Please design a stiff corner joint between a rail and a beam that stands square on it. Each robot has three, so six a year.

Both beams are 25.4 mm square, with a slot along the middle of every face: 6.5 mm wide at the mouth, 2.2 mm lips, 14.2 mm wide inside and 8.2 mm deep. From 4 mm deep its sides close in at 45°, to 5.8 mm at the floor. The datum is the standing beam's axis where it meets the rail's face. The joint must slide along the rail to its place and lock there with a hex key.

In two of the three places a side bracket ties on by an M5 screw, square to the plane of the two beams. The screw is 19.7 mm in front of the axis and 25.6 mm above the rail. The bracket's inner face lies 12.7 mm from that plane, and a spacer may fill the gap.

The worst load is a push of 58 N at the beam's top, 109 mm up: 6.3 N m. Dry rooms.

Six a year rule out a mould, and tongues that fill undercut slots are awkward to mill. I print the joint in PA12, with 0.25 mm of play to the slots.

A foot runs in the rail's slot and two legs enter the standing beam, the front one 57 mm long and the rear one 22. Between foot and front leg stands a 5.4 mm web, reaching 54 mm along the rail and 56 mm up. Its sloping edge is thickened to a rim 5 mm deep and 8 mm wide, because that edge works as the strut. The rim's middle lies about 36 mm from the inner corner, so 6.3 N m puts about 175 N into it: some 6 MPa where the screw holes cross it.

Three thread-forming set screws in 2.5 mm pilots press on the slot floors and jack the tongues against the lips. The two at the front sit near the tips of foot and leg, where their lever is longest. A 5.5 mm hole in the web takes the bracket's screw.

The part in FreeCAD (millimetres):

```python
"""Gusset."""

import FreeCAD as App
import Part
from FreeCAD import Vector

X, Y, Z = Vector(1, 0, 0), Vector(0, 1, 0), Vector(0, 0, 1)  # forward along the rail, across it, up the standing beam
CLEAR = {3: 3.4, 4: 4.5, 5: 5.5, 6: 6.6}  # clearance holes
BEAM = 25.4
HALF = BEAM / 2
SLOT = 6.5
LIP = 2.2
SLOT_DEPTH = 8.2
WEB_OFFSET = 1.6  # half a diagonal web, measured along a face
CAGE_Z = 82
LOWER_Z = CAGE_Z + HALF
SHORT_TONGUE = 22
TONGUE_PLAY = 0.25
TONGUE_HEAD = 12
LEAD_IN = 0.6
NECK = SLOT - 2 * TONGUE_PLAY
SET_AT = 13
SET_PILOT = 2.5
GUSSET_REACH, GUSSET_RISE, GUSSET_WEB, GUSSET_RIM, GUSSET_SET = 54, 56, 5.4, (5, 8), 7
BRACKET_Z = 113
BRACKET_STAY = (7, 20)


def frame(origin, z, x):
    return App.Placement(Vector(*origin), App.Rotation(x, z.cross(x), z, "ZXY"))


def seat(angle, along):
    """On a beam's face, over the slot that looks that way: z outward, x along the beam."""
    return App.Placement(Vector(), App.Rotation(Z, angle)) * frame((HALF, 0, along), X, Z)


GUSSET_SEATS = [frame((HALF + GUSSET_REACH - GUSSET_SET, 0, 0), Z, X), seat(0, GUSSET_RISE - GUSSET_SET), seat(180, SET_AT)]


def tongue(length):
    """Fills the +x slot of a beam that stands on z = 0."""
    shoulder, floor, web = HALF - LIP - TONGUE_PLAY, HALF - SLOT_DEPTH + TONGUE_PLAY, WEB_OFFSET + 0.4
    flank = [(HALF - TONGUE_PLAY, NECK / 2), (shoulder, NECK / 2), (shoulder, TONGUE_HEAD / 2), (TONGUE_HEAD / 2 + web, TONGUE_HEAD / 2), (floor, floor - web)]
    points = [Vector(v, -u, 0) for v, u in flank] + [Vector(v, u, 0) for v, u in reversed(flank)]
    part = Part.Face(Part.makePolygon(points + points[:1])).extrude(Z * length)
    return part.makeChamfer(LEAD_IN, [e for e in part.Edges if e.CenterOfMass.z > length - 0.01])


def set_screw_holes(seats, above=0):
    """Pilots, in which the screws form their own thread."""
    pilot = Part.makeCylinder(SET_PILOT / 2, SLOT_DEPTH + above, Vector(0, 0, -SLOT_DEPTH))
    return [pilot.transformed(s.toMatrix()) for s in seats]


def fork(foot_length, front_leg):
    """A foot for the slot of a rail whose face is z = 0, and two legs for the end of the beam that stands on it."""
    foot, long_leg, short_leg = tongue(foot_length), tongue(front_leg - TONGUE_PLAY), tongue(SHORT_TONGUE - TONGUE_PLAY)
    foot = foot.transformed(frame((TONGUE_PLAY - HALF, 0, -HALF), X, Z).toMatrix())
    long_leg.translate(Z * TONGUE_PLAY)
    short_leg = short_leg.transformed(App.Placement(Z * TONGUE_PLAY, App.Rotation(Z, 180)).toMatrix())
    width = SLOT_DEPTH - 2 * TONGUE_PLAY
    necks = [
        Part.makeBox(width, NECK, 2 * TONGUE_PLAY, Vector(x - width / 2, -NECK / 2, -TONGUE_PLAY))
        for x in (-(BEAM - SLOT_DEPTH) / 2, (BEAM - SLOT_DEPTH) / 2)
    ]
    return foot.multiFuse([long_leg, short_leg] + necks).removeSplitter()


def plate(points, thickness):
    """An upright plate, centred on y = 0, from the (x, z) points of its outline."""
    outline = [Vector(x, -thickness / 2, z) for x, z in points]
    return Part.Face(Part.makePolygon(outline + outline[:1])).extrude(Y * thickness)


body = fork(BEAM + GUSSET_REACH + 1, GUSSET_RISE + 1)
holes = set_screw_holes(GUSSET_SEATS[:2], above=2 * GUSSET_SET) + set_screw_holes(GUSSET_SEATS[2:])
toe, top = (HALF + GUSSET_REACH, TONGUE_PLAY), (HALF + TONGUE_PLAY, GUSSET_RISE)
rim = GUSSET_RIM[0] * 2**0.5
web_plate = plate([(HALF - 1, -1), (toe[0], -1), toe, top, (HALF - 1, top[1])], GUSSET_WEB)
rim_plate = plate([(toe[0] - rim, toe[1]), toe, top, (top[0], top[1] - rim)], GUSSET_RIM[1])
part = body.multiFuse([web_plate, rim_plate]).removeSplitter()

stay_hole = Part.makeCylinder(
    CLEAR[5] / 2, BEAM, Vector(HALF + BRACKET_STAY[0], -HALF, BRACKET_Z + BRACKET_STAY[1] - LOWER_Z - HALF), Y
)
for hole in [stay_hole] + holes:
    part = part.cut(hole)

result = part.removeSplitter()
Part.show(result)
```
